The on-off switch of a toy dog sits inside its rump, and a child needs something to push. Depths are below the outer skin at the centre of the slot.

- Slide switch: lever 2 x 1.5 mm, from 5 mm deep up to 1 mm deep. It moves 2 mm in all, along its 2 mm side. The switch body's top is at 5 mm. The pocket in the trunk that holds the body's ends begins 4 mm deep.
- Slot in the rump: 9.5 x 7.4 mm, long side along the travel, split by the trunk's seam. The wall curves away, and round the slot its inner face lies up to about 2 mm deep.
- The knob goes on the lever before the trunk closes. It must not come out through the slot, and the slot must stay covered at both ends of travel.
- Light blue, pleasant to a small finger.
- 200,000 a year.

A round button, 7 mm across, stands 3.4 mm out of the rump, enough for a small finger to push sideways. Its top edge is rounded to 2.6 mm. With 1 mm of travel each way from the middle it clears the slot's ends by 0.25 mm.

Inside, a flange of 12 x 8.6 mm and 1.0 mm thick does two jobs. It is too large for the slot, so the knob cannot be pulled out, and it still covers the slot at each end of travel. Its upper face lies 2.7 mm deep, clear of the curved wall, and its lower face 3.7 mm deep, 0.3 mm clear of the switch's pocket.

The socket is 0.04 mm smaller than the lever each way, a light press that needs no glue. It grips 2.7 mm of lever and runs on deeper, which cores the button. Blue ABS, injection moulded, keeps its colour where fingers rub.

The model, in OpenSCAD:

```openscad
// Switch knob.
//
// z = 0 is the flange's upper face, 2.7 mm below the outer skin; z points out of the rump, and x along the travel.

$fn = 96;

WALL = 1.0;
SWITCH_LEVER = [2, 1.5, 4];
KNOB_D = 7;
KNOB_PROUD = 3.4;
KNOB_FLANGE = [12, 8.6];
KNOB_DEPTH = 2.7;

taper = 1;
top_r = 2.6;
flange_r = 3;
eps = 0.01;

top = KNOB_DEPTH + KNOB_PROUD;

// tapered button with a rounded top edge, rooted in the flange
module button() {
    steps = 24;
    cz = top - top_r;
    cx = KNOB_D / 2 - cz * tan(taper) - top_r / cos(taper);
    rotate_extrude()
        polygon(concat(
            [[0, -WALL / 2], [KNOB_D / 2, -WALL / 2], [KNOB_D / 2, 0]],
            [for (i = [0:steps])
                let (a = taper + (90 - taper) * i / steps)
                [cx + top_r * cos(a), cz + top_r * sin(a)]],
            [[0, top]]
        ));
}

difference() {
    union() {
        button();
        // covers the slot from inside
        translate([0, 0, -WALL])
            linear_extrude(WALL)
                offset(r = flange_r)
                    square([KNOB_FLANGE[0] - 2 * flange_r, KNOB_FLANGE[1] - 2 * flange_r], center = true);
    }
    // pressed on the switch's lever
    translate([0, 0, -WALL - eps])
        linear_extrude(top - 1 + eps)
            square([SWITCH_LEVER[0] - 0.04, SWITCH_LEVER[1] - 0.04], center = true);
}
```
